Two rails carry the battery tray of a cargo drone, and they hang under two cross members. This part makes the connection at each of the four crossings.

Both the cross member and the rail are aluminium tubes, 16 mm outside. Take the cross member's axis as datum: the rail passes at right angles, with its axis 19 mm lower. Both tubes run on past the joint, so the part has to grip along their length, and the rails must stay adjustable until everything is in line.

A hard landing loads each crossing with 173 N downwards. In flight the rotors shake it all the time, and it gets wet. Yearly need: 200.

The part is two clamps crossed at right angles, a shape that would take several set-ups to mill. Nylon powder printing makes it in one piece.

Each clamp is a split sleeve, 24 mm long, with a 16.3 mm bore, a 2.85 mm wall and a 2 mm slit that an M3 bolt draws shut. Until then the tubes slide and turn freely. The nuts sit in hexagon pockets, so one key is enough.

With the tubes only 3 mm apart, the two sleeves run into each other, and a 16 mm neck fills the corners between them. That leaves the far sides for the slits: up on the cross member, down on the rail. These are also the sides that the load pulls on, so the bolts must stay tight. The sleeve's two walls have 2 x 2.85 x 24 = 137 mm², which is 1.3 MPa at 173 N. Bending of the ears is what a load test should check.

The part in CadQuery (millimetres):

```python
"""Rail hanger."""

import math
import cadquery as cq

CLEAR = {3: 3.4, 4: 4.5, 5: 5.5, 6: 6.6, 8: 8.4}
LOCK_NUT = {3: (5.5, 2.4, 4), 4: (7, 3.2, 5), 5: (8, 4.7, 6.2), 6: (10, 5.2, 7), 8: (13, 6.8, 9.2)}  # ISO 10511: flats, hexagon, height
FITTING_WALL = 3
FITTING_PLAY = 0.3
FITTING_SLIT = 2
FITTING_LEAD_IN = 1
EAR_OUT, EAR_T, EAR_L, EAR_SCREW, NUT_POCKET = 9, 13, 20, 4, 2.5
RACK_D = 16
RAIL_DROP = 19
HANGER_L = 24

HANGER_SLEEVES = [
    cq.Plane(origin=(0, 0, 0), xDir=(0, 0, 1), normal=(0, 1, 0)),
    cq.Plane(origin=(0, 0, -RAIL_DROP), xDir=(0, 0, -1), normal=(1, 0, 0)),
]


def sleeve(d, length):
    """A sleeve along z, with an ear towards +x."""
    r = d / 2 + FITTING_WALL
    ear = cq.Workplane("XY").box(r + EAR_OUT, EAR_T, EAR_L, centered=(False, True, True))
    return cq.Workplane("XY").circle(r).extrude(length / 2, both=True).union(ear)


def led_in_bore(d, length, lead=FITTING_LEAD_IN):
    """A bore along z, centred on the origin, with a lead-in at both ends."""
    r, end = d / 2, length / 2
    return (
        cq.Workplane("XZ")
        .polyline([(0, -end), (r + lead, -end), (r, lead - end), (r, end - lead), (r + lead, end), (0, end)])
        .close()
        .revolve(360, (0, 0, 0), (0, 1, 0))
    )


def nut_pocket(d, x):
    """Holds a lock nut in the side of the ear against turning."""
    corners = (LOCK_NUT[d][0] + FITTING_PLAY) / math.cos(math.pi / 6)
    return (
        cq.Workplane("XZ", origin=(x, NUT_POCKET - EAR_T / 2, 0))
        .polygon(6, corners)
        .extrude(NUT_POCKET)
    )


def sleeve_cutout(d, length):
    """The bore, slit, screw hole and nut pocket of a split sleeve that an M3 bolt draws shut."""
    r = d / 2 + FITTING_WALL
    slit = cq.Workplane("XY").box(r + EAR_OUT, FITTING_SLIT, length, centered=(False, True, True))
    screw = cq.Workplane("XZ", origin=(r + EAR_SCREW, 0, 0)).circle(CLEAR[3] / 2).extrude(EAR_T, both=True)
    return led_in_bore(d + FITTING_PLAY, length).union(slit).union(screw).union(nut_pocket(3, r + EAR_SCREW))


neck = cq.Workplane("XY").circle(RACK_D / 2).extrude(-RAIL_DROP)

outside = sleeve(RACK_D, HANGER_L).val()
cutout = sleeve_cutout(RACK_D, HANGER_L).val()

result = neck
for place in HANGER_SLEEVES:
    result = result.union(cq.Workplane(obj=outside.moved(place.location)))
for place in HANGER_SLEEVES:
    result = result.cut(cq.Workplane(obj=cutout.moved(place.location)))
```
